A band saw's frame rises on a cylinder whose barrel travels over a fixed 60 mm rod. This part closes the barrel's lower end and centres it in the frame. Heights are from the top of the frame's lower seat plate.
- Barrel: bore 75 mm, outside thread M90 x 2, 36 mm long, lower end at 23 mm. A bronze sleeve inside it guides the rod.
- Seat plate: 12 mm thick, bored 80 mm.
- The barrel is already seated on the frame at 328 mm, and that seat takes the vertical load.
- Seals to house: rod seal 60 x 70 x 7, wiper 60 x 68 x 5, and an O-ring 79 x 2 against the barrel's end.
- Oil up to 40 bar inside; coolant and chips outside.
- Stroke 335 mm at 22 mm/s.
- A spanner must be able to turn it when seals are changed.
- Room above the plate: 150 mm diameter.
- Yearly need: 300.

Oil at 40 bar acts on the ring between the O-ring's 83 mm recess and the 60 mm rod: 4 N/mm² x 2,583 mm² = 10.3 kN, pushing the gland off the barrel. The M90 x 2 thread takes it over 28 mm of length.

I turn the part from C45 hollow bar, with thread and seal grooves in one chucking, so that the rod seal runs true to the barrel. It is painted outside.

- The O-ring's recess is 1.5 mm deep, so the barrel's end squeezes the 2 mm ring by 0.5 mm.
- The bore is 60.2 mm. It stays off the rod and leaves the guiding to the bronze sleeve.
- A 79.85 mm spigot reaches 8 mm into the frame's 80 mm bore and holds the barrel's foot sideways.
- The shoulder stands 1 mm clear of the plate. The barrel already seats higher up, and two seats 328 mm apart would not both bear.
- A radial hole, 10 mm across and 9 mm deep, takes a pin spanner.

The model, in CadQuery:

```python
"""Gland. Its spigot centres the barrel's foot in the frame; its shoulder stands 1 clear of the plate, so that the barrel bears only on its seat higher up.
Drawn from the seat plate's top, which is 777 in the heights below."""

import cadquery as cq

COLUMN_D = 60
BARREL_D = 90
BARREL_Z0 = 800
GLAND_SEAT = 80
GLAND_SPIGOT_L = 8
GLAND_D, GLAND_Z0, GLAND_Z1 = 120, 777, 832
CUP_H, CUP_W, RING_D, RING_DEPTH, ROD_SEAL_Z = 7, 5, 83, 1.5, 9  # the rod seal's U-cup, and the O-ring on the barrel's end
WIPER_D, WIPER_H = 68, 5
PITCHES = {BARREL_D: 2}


def turned(profile):
    """A closed profile of (diameter, z), revolved about z."""
    return cq.Workplane("XZ").polyline([(d / 2, z) for d, z in profile]).close().revolve(360, (0, 0, 0), (0, 1, 0))


def ring_groove(mouth, floor, levels):
    """About z, from one diameter to the other."""
    return cq.Workplane("XY", origin=(0, 0, levels[0])).circle(floor / 2).circle(mouth / 2).extrude(levels[1] - levels[0])


def relief(d, shoulder):
    """The sizes of the groove in which an inside thread runs out, upwards from its shoulder."""
    return d, d + 0.5, (shoulder, shoulder + 2 * PITCHES[d])


ROD_SEAL_GROOVE = COLUMN_D, COLUMN_D + 2 * CUP_W, (ROD_SEAL_Z, ROD_SEAL_Z + CUP_H + 0.3)
SPANNER_HOLE, SPANNER_Z = (10, 9), 9  # for a pin spanner: diameter, depth; height above the seat plate

floor, top, bore = BARREL_Z0 - GLAND_Z0, GLAND_Z1 - GLAND_Z0, COLUMN_D + 0.2
gland = turned([(WIPER_D, 0), (WIPER_D + 2, -GLAND_SPIGOT_L), (GLAND_SEAT - 2, -GLAND_SPIGOT_L), (GLAND_SEAT - 0.15, 1 - GLAND_SPIGOT_L), (GLAND_SEAT - 0.15, 1),
                (GLAND_D - 2, 1), (GLAND_D, 2), (GLAND_D, top - 4), (GLAND_D - 8, top), (BARREL_D, top), (BARREL_D, floor),
                (RING_D, floor), (RING_D, floor - RING_DEPTH), (bore, floor - RING_DEPTH), (bore, WIPER_H), (WIPER_D, WIPER_H)])
gland = gland.cut(ring_groove(*relief(BARREL_D, floor)))
gland = gland.cut(ring_groove(*ROD_SEAL_GROOVE))
gland = gland.cut(cq.Workplane("XZ", origin=(0, GLAND_D / 2, SPANNER_Z)).circle(SPANNER_HOLE[0] / 2).extrude(SPANNER_HOLE[1]))

result = gland
```
